Fixed axle of a delivery robot's motor wheel: the wheel turns round it, and the motor's stator pushes against it.

Along the axle, zero at the wheel's middle, outward positive, in mm:
- 6203 bearings (17 × 40 × 12) at −37 to −25 and 24 to 36; a seal for a 17 mm shaft at −43.5 to −38.5. Seal and inner bearing go on over the inboard end.
- Stator carrier, 22 mm bore, at −6 to 10, pressed on from outboard, with a 6 mm cross pin at 5.
- Swing arm at −116 to −66, with a slot for 16 mm. A clamp plate 43 long, centred at −90.8, presses down 7 above the axis.
- One 5 mm and two 2.5 mm leads run from the motor, near −17, to the inboard end. Silicone poured round them seals the bore and keeps them off the steel's edges.
- Loads: 22.5 Nm torque; 1 kN upward at zero.
- The wheel must not slide out of its clamp.
- Wet, salted streets. 1,200 a year.

The leads settle the inside: the three cables together fill about 8 mm, so a 10 mm bore leaves room to draw them in. It runs 102 mm in from the inboard end. A slot above and a hole below, each 8 mm wide, let them out into the motor.

That leaves a 16 mm tube where the arm grips it, with a flat on top. At the flat's outer end 1 kN acts on a 69 mm lever. The section modulus there is about 317 mm³, so the stress is near 220 MPa. I use 42CrMo4, quenched and tempered to a yield strength of 750 MPa, which leaves a margin of about three for harder knocks.

The shank is 1 mm thinner than the bearing journals, so seal and bearing pass over it and its flat without harm. The flat is 43.4 mm long, and its two shoulders trap the clamp plate, which keeps the wheel on.

Journals are 16.99 mm, an easy sliding fit, since the inner rings stand still under the load. The carrier's seat is 22.05 mm for a press fit against a 25 mm collar. All diameters are turned from bar; then come drilling, milling and zinc plating. The inboard journal is turned to 16.93 mm, hard-chromed and plunge-ground to size before zinc plating, to Ra 0.2 to 0.8 µm, which leaves 0.03 mm of chrome all round. The fine spiral that turning leaves would pump water past the seal's lip, and bare steel would rust under it, since 3 mm of this journal stand outside the seal in the salt. Both journals and the carrier's seat are masked in the zinc bath, and the journals are greased at assembly: 8 µm of zinc all round would make the journals 17.006 mm, and the bearings would no longer slide on; the seat would grow to 22.066 mm, and press a third harder than meant.

The model, in OpenSCAD:

```openscad
// Axle. Bearing and seal pass over the thinner shank and its flat untouched. The clamp lies between the flat's two shoulders, and so keeps the wheel on.

$fn = 96;
eps = 0.01;

WHEEL_X = 236;
COVER_BACK_Z = -43.5;
AXLE_D = 17;
AXLE_SHANK_D = 16;
AXLE_SEAT_D = 22;
AXLE_BORE = 10;
AXLE_END_Z = -118;
AXLE_FLAT = 7;
BEARING_W = 12;
BEARING_Z = [-37, 24];
CROSS_PIN = [6, 32];
CROSS_PIN_Z = 5;
WEB_Z = [-6, 0];
CARRIER_HUB_Z = 10;
LEAD_SLOT = [-24, -10, 8];
ARM_W = 50;
ARM_PLAY = 0.2;
BUSH_FLANGE = 2;
CLAMP_SIZE = [47, 43];
TRAY_X = 118;
PIN_L = ARM_W + 2 * (BUSH_FLANGE + ARM_PLAY);
ARM_X = TRAY_X + PIN_L / 2;

SEAT_MOUTH_Z = BEARING_Z[0] + BEARING_W;
// journals g6: the inner rings stand still under the load, and slide on
JOURNAL_R = AXLE_D / 2 - 0.005;
SHANK_R = AXLE_SHANK_D / 2;
SEAT_R = AXLE_SEAT_D / 2 + 0.025;
COLLAR_R = 12.5;
AXLE_INNER = [
    [SHANK_R - 0.6, AXLE_END_Z],
    [SHANK_R, AXLE_END_Z + 1],
    [SHANK_R, COVER_BACK_Z - 7],
    [JOURNAL_R, COVER_BACK_Z - 3],
    [JOURNAL_R, SEAT_MOUTH_Z],
    [11, SEAT_MOUTH_Z],
    [11, WEB_Z[0] - 3],
    [COLLAR_R, WEB_Z[0] - 3]
];
AXLE_OUTER = [
    [COLLAR_R, WEB_Z[0]],
    [SEAT_R, WEB_Z[0]],
    [SEAT_R, CARRIER_HUB_Z + 1],
    [10.7, CARRIER_HUB_Z + 2],
    [10.7, BEARING_Z[1]],
    [JOURNAL_R, BEARING_Z[1]],
    [JOURNAL_R, BEARING_Z[1] + BEARING_W - 0.6],
    [JOURNAL_R - 0.6, BEARING_Z[1] + BEARING_W]
];
AXLE_FLAT_Z = [for (s = [-1, 1]) ARM_X - WHEEL_X + s * (CLAMP_SIZE[1] / 2 + 0.2)];
AXLE_BORE_L = 102;
LEAD_HOLE = [0, -12, -19];

// Half a section [r, z], revolved about z.
module turned(profile) {
    rotate_extrude() polygon(profile);
}

// A block between those limits.
module span(x, y, z) {
    translate([x[0], y[0], z[0]])
        cube([x[1] - x[0], y[1] - y[0], z[1] - z[0]]);
}

module lead_slot() {
    a = LEAD_SLOT[0];
    b = LEAD_SLOT[1];
    w = LEAD_SLOT[2];
    hull()
        for (z = [a + w / 2, b - w / 2])
            translate([0, 0, z]) rotate([-90, 0, 0]) cylinder(d = w, h = 14);
}

module axle() {
    difference() {
        turned(concat(
            [[0, AXLE_END_Z]],
            AXLE_INNER,
            AXLE_OUTER,
            [[0, BEARING_Z[1] + BEARING_W]]
        ));
        turned([
            [0, AXLE_END_Z - eps],
            [AXLE_BORE / 2, AXLE_END_Z - eps],
            [AXLE_BORE / 2, AXLE_END_Z + AXLE_BORE_L],
            [0, AXLE_END_Z + AXLE_BORE_L + 3]
        ]);
        span([-10, 10], [AXLE_FLAT, 10], AXLE_FLAT_Z);
        lead_slot();
        translate(LEAD_HOLE) rotate([-90, 0, 0])
            cylinder(d = LEAD_SLOT[2], h = 12 + eps);
        translate([0, 0, CROSS_PIN_Z]) rotate([0, 90, 0])
            cylinder(d = CROSS_PIN[0], h = 24, center = true);
    }
}

axle();
```
